A heavy site cart is levelled by four screw jacks, and this part is the fixed thread that each jack turns in. The jack screw is M24 × 3 and stands upright; take its axis as the datum. Above the part, and welded to it, stands a three-sided channel of 6.35 mm plate, 108 mm wide outside. The outer face of its back is 45 mm from the axis, and its two sides reach 35 mm past the axis the other way. One jack can carry 3.5 kN, upward from the floor. It works outdoors among wet cement and is wound up and down at every move. We need 40 a year.

The thread has to carry 3.5 kN and survive dirt and daily winding, so I want an engagement of at least one screw diameter. A 25.4 mm flat bar gives 1.06 diameters, about eight turns, without a separate nut.

S235 welds readily to the channel. The blank is sawn to 101.6 × 122 mm, drilled and tapped M24 right through the middle. That leaves 7 mm outside each side of the channel and 5.8 mm behind its back, enough of a ledge for a fillet weld.

Bending doesn't decide the thickness. Across the 95 mm between the channel's sides the load makes 84 N m, and the section beside the thread sees about 10 MPa.

The part in FreeCAD (millimetres):

```python
"""Jack plate."""

import FreeCAD as App
import Part
from FreeCAD import Vector

T254 = 25.4
HEAD_W = 108
HEAD_D = 90
JACK_M = 24


def both(value):
    return (-value, value)


def block(xs, ys, zs):
    size = [b - a for a, b in (xs, ys, zs)]
    return Part.makeBox(*size, Vector(xs[0], ys[0], zs[0]))


def disc(d, z0, z1):
    return Part.makeCylinder(d / 2, z1 - z0, Vector(0, 0, z0))


def make_jack_plate():
    plate = block(both(HEAD_D / 2 + 5.8), both(HEAD_W / 2 + 7), (0, T254))
    return plate.cut(disc(JACK_M, 0, T254))


result = make_jack_plate()
Part.show(result)
```
